A pallet truck's fork frame is kept level by two swinging links. Each link's front end is held between two of these ears, inside the battery box. 800 are needed a year.

- Datum: the axis of the link's pin, which is 20 mm in diameter.
- The ear stands off a steel wall whose face is 108.1 mm from that axis.
- The link is 25.4 mm thick with an end radius of 21 mm, and swings 14.5° up and down. The faces that look at it are 15.7 mm from its mid-plane, which leaves room for shims.
- The pin is kept from turning by a press seat 12 mm long, in one ear of each pair.
- Load: 6 kN along the link, push or pull, shared by two ears.
- The battery passes 38 mm from the link's mid-plane.
- Both bores of a pair must line up. A tool can reach them along the pin's axis through a 30 mm opening.

Strength hardly matters here. Half the load, 3 kN, presses on the bore with 3,000 / (20 x 12.7) = 12 MPa. The pin's 12 mm press seat sets the thickness instead, so I take 12.7 mm plate. That ends 28.4 mm from the link's mid-plane, clear of the battery.

The ear is laser-cut from S355 and welded to the wall. It is 90 mm tall at the wall and tapers to 44 mm at its free end, so the long root takes the vertical part of the link's force. It ends 25 mm beyond the axis, with corners of 20 mm radius.

Welding would pull two finished bores out of line. The pair is therefore reamed to 20 mm in one pass afterwards, through the opening.

The model, in CadQuery:

```python
"""Link ear. Holds an upper link in the box. Origin: the pin."""

import math
import cadquery as cq


def polar(radius, angle, centre=(0, 0)):
    return centre[0] + radius * math.cos(math.radians(angle)), centre[1] + radius * math.sin(math.radians(angle))


PLATE = 9.53
LUG = 12.7
STROKE = 120
LINK_L = 240
LINK_RISE = math.degrees(math.asin(STROKE / 2 / LINK_L))
LINK_FOOT = (350, 690)
LINK_HEAD = polar(LINK_L, 180 - LINK_RISE, LINK_FOOT)

back = PLATE - LINK_HEAD[0]
ear = (
    cq.Workplane("XZ")
    .polyline([(back, -45), (25, -22), (25, 22), (back, 45)])
    .close()
    .extrude(LUG / 2, both=True)
    .edges("|Y")
    .edges(">X")
    .fillet(20)
    .faces("<Y")
    .workplane(origin=(0, 0, 0))
    .hole(20)
)

result = ear
```
